High in a robot's chest, something must tie the two side plates together and carry the neck. Datum: middle plane (x), shoulder axis (y and height); front is −y; mm.

- Side plates: inner faces at x ±88, 8 thick, y −59 to +41.
- The neck's foot, 35 × 28, stands at (0, −3), and a camera bracket's two feet at (±32, −33), all on one face 58.5 below the axis.
- A servo stands upright on each side: x 26 to 72, y ±20, from 41 to 106 below the axis. Its pinion, 39 across, lies between it and the side plate.
- Cables rise behind y +41.
- Load at the neck: 30 N of weight, and 20 N m in any direction when someone pushes the head.
- Ten a year.

The servos stand right through the height at which the neck needs its footing. A flat plate with a notch from each side passes round them: an H, laser-cut from 8 mm 6061-T6, with no bending or welding.

Each notch is 46 wide and ends at x ±21. That leaves 3 mm beside a servo and 5 behind it. The middle web, 42 wide, carries the neck's foot on two M4 screws from below. The front bar is 24 wide and has two M4 threads for the camera bracket. The back bar is 18 wide and ends flush with the side plates, so the cables stay free.

The plate's ends take M4 screws through the side plates, and 8 mm leaves 2 mm of metal on each side of those threads.

A fore-and-aft push is worst: 20 N m over 67 mm between the bars is 300 N. On the back bar, 300 × 176/4 = 13,200 N mm over 192 mm³ gives 69 MPa.

CAD program (OpenSCAD, mm):

```openscad
// Shoulder beam. Drawn in the robot's x and y, where the shoulder axis is at y = -175; z = 0 is the plate's underside, 66.5 below that axis. The pitch servos and their pinions lie in its notches.

$fn = 96;
eps = 0.01;

SHOULDER_Y = -175;
NECK_Y = -178;
M4_PITCH = 0.7;
M4_CLEARANCE = 4.5;
SIDE_X = 88;
SIDE_T = 8;
BACK_EDGE = -134;
BEAM_SCREWS_Y = [-210, -143];
BRACKET_Y = -216;
BRACKET_HOLES = [[32, -208], [-32, -208]];
NECK_HOLES = [[8, 0], [-8, 0]];
SIDES = [1, -1];
NOTCH_X = 21;
NOTCH_R = 4;

front = SHOULDER_Y - 23;
back = SHOULDER_Y + 23;

// Those corners, then their mirror images about x = 0 in reverse.
function mirrored(corners) = concat(
    corners,
    [for (i = [len(corners) - 1 : -1 : 0]) [-corners[i][0], corners[i][1]]]
);

// A hole down from the origin.
module bore(d, depth) {
    translate([0, 0, -depth])
        cylinder(d = d, h = depth + eps);
}

// Blind thread, drilled 2.5 pitches deeper.
module tapped(m, pitch, depth) {
    bore(m, depth);
    bore(m - pitch, depth + 2.5 * pitch);
}

module outline() {
    // Rounds the inner corners of the notches.
    offset(r = -NOTCH_R) offset(delta = NOTCH_R)
        polygon(mirrored([
            [SIDE_X, BRACKET_Y - 6],
            [SIDE_X, front],
            [NOTCH_X, front],
            [NOTCH_X, back],
            [SIDE_X, back],
            [SIDE_X, BACK_EDGE]
        ]));
}

module beam() {
    difference() {
        linear_extrude(SIDE_T) outline();

        for (p = NECK_HOLES)
            translate([p[0], NECK_Y + p[1], SIDE_T])
                bore(M4_CLEARANCE, SIDE_T + eps);

        for (p = BRACKET_HOLES)
            translate([p[0], p[1], SIDE_T])
                bore(4, SIDE_T + eps);

        // Holes into both faces at +x and -x.
        for (s = SIDES, y = BEAM_SCREWS_Y)
            translate([s * SIDE_X, y, SIDE_T / 2])
                rotate([0, s * 90, 0])
                    tapped(4, M4_PITCH, 10);
    }
}

beam();
```
